- Control panel in the front of a low battery box that rolls beside its operator on factory floors.
- Datum: the box's front face, its middle, and the floor.
- Opening in the front: 287 mm wide. The box's floor is 1.5 thick, with its underside 30 up.
- The lid rises rearward at 45 degrees; its underside is 88.4 up at the front face. A cut-out in it, 287 wide at the front, ends 8 behind the front face, where it is 254 wide.
- To be fitted: a snap-in battery meter (face 63 x 35, cut-out 58.5 x 28.5), a 22 mm push switch (face 25) and two lamps (23 across, M10 stems).
- The meter and switch shouldn't be knocked by passing objects.
- Nothing lower than 15 above the floor. Drips and swarf; box of welded stainless sheet.
- 300 a year.

To protect meter and switch, the panel stands 8.5 behind the front face, just inside the lid's edge. Both project about 3 mm and stay behind the front. The lamps are deeper and stand a little proud.

One blank of 1.5 mm 304 does it, which welds to the box without a change of metal. The flat face is 254 wide. At each end an 18 mm cheek is folded forward by 30 degrees, which brings the width to 285 at the front and closes the 287 opening.

The upper edge is at 96.5, just under the lid. The cheeks' tops slope down to 87 to follow it. On its own this wouldn't keep drips out: the lid's cut edge leans back to 9.1 behind the front face, over the panel's upper edge, and leaves a slit of 0.9 through which water off the slope could reach the back of meter and switch. So once the panel is welded in, a strip of self-adhesive closed-cell nitrile foam, which stands oily drips, is stuck to the back of face and cheeks. It is 3 thick and 12 high, cut in one piece to follow the cheeks' slopes, and stands 4 above the upper edges, which is 100.5 up on the face. The lid's underside is 98.4 up there, and presses it down by 2.1. The lower edge is at 24, so the sheet overlaps the box's floor and can be welded to it.

The laser cuts all windows before folding: 58.5 x 28.5 for the meter, 22.4 for the switch and 10.4 for the lamps, which sit 191 apart at the outside. Five shallow scallops run along the lower edge. Brushing rounds the cut edges to 0.3.

The part in CadQuery (millimetres):

```python
"""Panel. x is measured from the box's middle and z from the floor; the box's front face is at y = -518.5, and -y is forward."""

import math
import cadquery as cq

SHEET, BEND_R = 1.5, 1.5
SHEET_BREAK = 0.3  # the radius that brushing leaves on the cut edges
NOTCH_TOP_W = 254
FLOOR_Z = 30
PANEL_Y, PANEL_W, PANEL_BOTTOM, PANEL_TOP, CHEEK_L, CHEEK_ANGLE, CHEEK_TOP = -510, NOTCH_TOP_W, 24, 96.5, 18, 30, 87
SCALLOPS, SCALLOP_PITCH, SCALLOP_W, SCALLOP_H = 5, 59, 8, 2  # along the panel's lower edge
METER_X = -21
METER_Z = 64
METER_CUT = (58.5, 28.5)
BUTTON_X = 54
BUTTON_Z = 64
BUTTON_HOLE = 22.4
LAMP_X = 95.5
LAMP_Z = 67
LAMP_HOLE = 10.4


def on_circle(pcd, angle):
    return pcd / 2 * math.cos(math.radians(angle)), pcd / 2 * math.sin(math.radians(angle))


def panel_section():
    """The section of the folded sheet, with sharp bends."""
    out, forward = on_circle(2 * CHEEK_L, CHEEK_ANGLE)
    back, side = on_circle(2 * SHEET, CHEEK_ANGLE)
    right = [
        (PANEL_W / 2, PANEL_Y),
        (PANEL_W / 2 + out, PANEL_Y - forward),
        (PANEL_W / 2 + out + side, PANEL_Y - forward + back),
        (PANEL_W / 2 + SHEET * math.tan(math.radians(CHEEK_ANGLE / 2)), PANEL_Y + SHEET),
    ]
    return right + [(-x, y) for x, y in reversed(right)]


def folded_panel():
    # A foam strip, stuck to its back after welding, stands 4 above the upper edges and closes the slit under the lid.
    height = PANEL_TOP - PANEL_BOTTOM
    panel = (
        cq.Workplane("XY", origin=(0, 0, PANEL_BOTTOM))
        .polyline(panel_section()).close()
        .extrude(height)
        .edges("|Z and >Y").fillet(BEND_R + SHEET)
        .edges("|Z").filter(lambda e: abs(e.Center().y - PANEL_Y) < 1e-3).fillet(BEND_R)
    )

    out, forward = on_circle(2, CHEEK_ANGLE)
    for s in (-1, 1):
        cheek = cq.Plane(origin=(s * PANEL_W / 2, PANEL_Y, 0), xDir=(s * out, -forward, 0), normal=(-forward, -s * out, 0))
        panel = panel.cut(
            cq.Workplane(cheek)
            .polyline([(1, PANEL_TOP), (CHEEK_L, CHEEK_TOP), (CHEEK_L, PANEL_TOP)]).close()
            .polyline([(1, PANEL_BOTTOM), (CHEEK_L, PANEL_BOTTOM), (CHEEK_L, FLOOR_Z)]).close()
            .extrude(2 * SHEET, both=True)
        )

    scallops = (
        cq.Workplane("XZ", origin=(0, PANEL_Y, PANEL_BOTTOM))
        .rarray(SCALLOP_PITCH, 1, SCALLOPS, 1)
        .slot2D(SCALLOP_W, 2 * SCALLOP_H)
        .extrude(-SHEET)
    )
    panel = panel.cut(scallops)

    # The outline on both faces: neither the edges across the sheet nor the full-height lines of the bends
    panel = (
        panel.edges()
        .filter(lambda e: abs(e.Length() - SHEET) > 1e-3 and abs(e.Length() - height) > 1e-3)
        .fillet(SHEET_BREAK)
    )

    openings = (
        cq.Workplane("XZ", origin=(0, PANEL_Y, 0))
        .pushPoints([(METER_X, METER_Z)]).rect(*METER_CUT)
        .pushPoints([(BUTTON_X, BUTTON_Z)]).circle(BUTTON_HOLE / 2)
        .pushPoints([(-LAMP_X, LAMP_Z), (LAMP_X, LAMP_Z)]).circle(LAMP_HOLE / 2)
        .extrude(-SHEET)
    )
    return panel.cut(openings)


result = folded_panel()
```
